Design the right side of a benchtop robot's base, 532 mm long between two end plates and 138 high. Measured from its inner edge, mid-length and underside (x out, y back, z up), each plate brings M6 screws at x 25 and has 4.05 mm holes at x 8 for 4 mm dowels pressed into the beam, both at z 33 and 131; a column with M8 threads in its foot stands on top at x 16, y 154.5, 190 and 236, with a 4 mm dowel at x 29, y 236 that may locate it only front to back; a 1.5 mm lid ends at the inner edge, flush with the top; M10 foot studs enter at x 9, y -244 and 213; and a floor tray's flange, at x 30.5, has M4 nuts at z 11, y -235, -63, 109 and 250. The loaded robot weighs 73 kg and may rock onto two feet, 360 N each; 300 are built a year.

Lid and floor tray run along the whole beam, so one extruded section in 6063 suits it: a 5 mm outer web, a 14 mm top flange for the column, a 14 mm rib for the feet, and a 12 mm ledge under the lid. Milling the ends to 532 mm sets the end plates parallel.

Flange and rib are centred on z 131 and 33, so the M6 threads and the 3.98 mm holes for the pressed dowels go straight into their ends. A foot pushes 22 mm inside the web. The front one stands 22 mm from the beam's end, so 22 + 30 = 52 mm of the length carries it: 360 N x 22 mm is about 5 MPa in the rib, and 360 N x 24.5 mm is about 41 MPa in the 5 mm web, which bends with it. 6063-T6 yields at about 170 MPa. The column's M8 screws come from below, through 14 mm holes in the rib that pass their heads. Its dowel gets a slot, 7 mm long across the base and 4.05 wide, so the column is held front to back and finds its own place sideways. The tray's M4 screws are countersunk in the web.

The part in CadQuery (millimetres):

```python
"""Right side beam."""

import cadquery as cq

SHEET = 1.5
PITCH = {3: 0.5, 4: 0.7, 5: 0.8, 6: 1, 8: 1.25, 10: 1.5}
TAP_DRILL = {3: 2.5, 4: 3.3, 5: 4.2, 6: 5, 8: 6.8, 10: 8.5}
CLEARANCE = {3: 3.4, 4: 4.5, 5: 5.5, 6: 6.6, 8: 9, 10: 11}
COUNTERSINK = 2.24  # head of ISO 10642, in diameters
DOWEL_TIGHT = 3.98
DOWEL_SLIP = 4.05
DOWEL_DEPTH = 9


def grid(xs, ys):
    return [(x, y) for x in xs for y in ys]


def pair(size, middle=0):
    return middle + size, middle - size


BASE_HALF = 290
BASE_HEIGHT = 138
BASE_MIDDLE = 290
SPAN_HALF = 266
INNER_HALF = 254  # between the side beams, and between the columns
SIDE_WIDTH, SIDE_WEB, SIDE_FLANGE = BASE_HALF - INNER_HALF, 5, 14
RIB_Z, FLANGE_Z = 33, BASE_HEIGHT - SIDE_FLANGE / 2
DECK_Z = BASE_HEIGHT - SHEET
FRAME_SCREW_X, FRAME_DOWELS = 279, grid((262,), (RIB_Z, FLANGE_Z))
FOOT_X = 263
FOOT_YS = (-244, 213)
TRAY_SCREW_YS = (-235, -63, 109, 250)
TRAY_SCREW_Z = 11
COLUMN_Y = 435
COLUMN_GROOVE_YS = (45, 91)
COLUMN_PORTS, COLUMN_DOWEL, DOWEL_SLOT = grid((16,), (9.5, *COLUMN_GROOVE_YS)), (29, 91), 7


def about(middle, points):
    return [(middle[0] + x, middle[1] + y) for x, y in points]


def side_beam_blank():
    """An outer web with a top flange, a ledge for the deck, and a rib for the feet; x = 0 is the inner edge."""
    web, (rib_top, rib_foot), under = SIDE_WIDTH - SIDE_WEB, pair(SIDE_FLANGE / 2, RIB_Z), BASE_HEIGHT - SIDE_FLANGE
    inner_corners = cq.selectors.BoxSelector((web - 1, -1, rib_foot - 1), (web + 1, 1, under + 1))
    return (
        cq.Workplane("XZ", origin=(0, SPAN_HALF, 0))
        .polyline([(SIDE_WIDTH, 0), (SIDE_WIDTH, BASE_HEIGHT), (0, BASE_HEIGHT), (0, DECK_Z), (-12, DECK_Z), (-12, DECK_Z - 7), (0, DECK_Z - 7), (0, under),
                   (web, under), (web, rib_top), (0, rib_top), (0, rib_foot), (web, rib_foot), (web, 0)])
        .close()
        .extrude(2 * SPAN_HALF)
        .edges("|Y and >X").fillet(1)
        .edges("|Y").edges(inner_corners).fillet(3)
    )


def make_right_side_beam():
    column = (0, COLUMN_Y - BASE_MIDDLE)
    rib_top = RIB_Z + SIDE_FLANGE / 2
    beam = side_beam_blank()

    screws = grid((FRAME_SCREW_X - INNER_HALF,), (RIB_Z, FLANGE_Z))
    dowels = about((-INNER_HALF, 0), FRAME_DOWELS)
    for end, inward in ((SPAN_HALF, 1), (-SPAN_HALF, -1)):
        face = cq.Workplane("XZ", origin=(0, end, 0))
        # a blind thread; the drill goes three pitches further
        beam = beam.copyWorkplane(face).pushPoints(screws).circle(6 / 2).cutBlind(inward * 16)
        beam = beam.copyWorkplane(face).pushPoints(screws).circle(TAP_DRILL[6] / 2).cutBlind(inward * (16 + 3 * PITCH[6]))
        beam = beam.copyWorkplane(face).pushPoints(dowels).circle(DOWEL_TIGHT / 2).cutBlind(inward * DOWEL_DEPTH)

    top = cq.Workplane("XY", origin=(0, 0, BASE_HEIGHT))
    rib = cq.Workplane("XY", origin=(0, 0, rib_top))
    side = cq.Workplane("YZ", origin=(SIDE_WIDTH, 0, 0))
    ports = about(column, COLUMN_PORTS)
    beam = beam.copyWorkplane(top).pushPoints(ports).hole(CLEARANCE[8], SIDE_FLANGE)
    beam = beam.copyWorkplane(rib).pushPoints(ports).hole(14, SIDE_FLANGE)  # way in for the columns' screws
    beam = beam.copyWorkplane(rib).pushPoints(grid((FOOT_X - INNER_HALF,), FOOT_YS)).hole(10, SIDE_FLANGE)
    beam = (
        beam.copyWorkplane(side)
        .pushPoints(grid(TRAY_SCREW_YS, (TRAY_SCREW_Z,)))
        .cskHole(CLEARANCE[4], COUNTERSINK * 4, 90, depth=SIDE_WEB)
    )

    # The right column's dowel finds its own place across the base.
    return (
        beam.copyWorkplane(top)
        .pushPoints(about(column, [COLUMN_DOWEL]))
        .slot2D(DOWEL_SLOT, DOWEL_SLIP)
        .cutBlind(-DOWEL_DEPTH)
    )


result = make_right_side_beam()
```
